The artificial finger of a screen tester ends in a bought silicone nib. This part carries the nib and conducts, so that a capacitive screen feels the touch.

- Nib: 8 across and 9 high, pushed on by hand. Inside, from its upper face, it is 4 wide for 2 mm, then 5 wide for 4 mm.
- Holder: bore 10.05, with 15 of depth free. An M4 screw presses from the side, 6 above the holder's lower face.
- The nib's point must lie 15 below the holder's lower face each time a tip is changed.
- A fixed pin passes behind: its near side is 7.1 from the axis and may come 0.3 closer.
- Load at the nib's point: 9.4 N down and 9.4 N sideways, a million times.
- Tips wear and are sold as spares; the machines alone take 200 a year.

It must conduct, turn cheaply and bear a side screw, so it is free-cutting brass C360, left bare because a coating could insulate it.

The nib snaps over a knob 5 across and 4 long behind a neck of 4, which matches its socket. The neck is the weakest section. A side load of 9.4 N acts 9 below the neck's upper end: 9.4 x 9 / (π x 4³ / 32) = 13 MPa, little enough for a million strokes.

Above the nib the body is 8 across, then comes a collar 13 across and 2 thick. The collar bears on the holder, so every tip sits at the same height, 15 to the nib's point, without measuring. Its radius of 6.5 stays 0.3 clear of the pin at its worst.

The shank is 9.95 across and 14 long and slips into the bore by hand. Shank and collar are turned first; then the shank is held for the knob.

The part in CadQuery (millimetres):

```python
"""Tip. The finger: the nib is pulled over its knob, and the nib's lowest point is the origin."""

import cadquery as cq

EDGE = 0.5  # chamfer of edges and lead-ins
HOLDER_GRIP = 14
TIP_SHANK, TIP_OUT, TIP_COLLAR, TIP_COLLAR_T = 9.95, 15, 13, 2  # the collar bears on the holder
NIB_D, NIB_H, NIB_T, KNOB_D, TIP_NECK, TIP_NECK_L = 8, 9, 3, 5, 4, 2

tip = (
    cq.Workplane("XY", origin=(0, 0, NIB_T))
    .circle(KNOB_D / 2)
    .extrude(NIB_H - TIP_NECK_L - NIB_T)
    .faces(">Z")
    .workplane()
    .circle(TIP_NECK / 2)
    .extrude(TIP_NECK_L)
    .faces(">Z")
    .workplane()
    .circle(NIB_D / 2)
    .extrude(TIP_OUT - TIP_COLLAR_T - NIB_H)
    .faces(">Z")
    .workplane()
    .circle(TIP_COLLAR / 2)
    .extrude(TIP_COLLAR_T)
    .faces(">Z")
    .workplane()
    .circle(TIP_SHANK / 2)
    .extrude(HOLDER_GRIP)
    .faces("<Z or >Z")
    .edges()
    .chamfer(EDGE)
)

result = tip
```
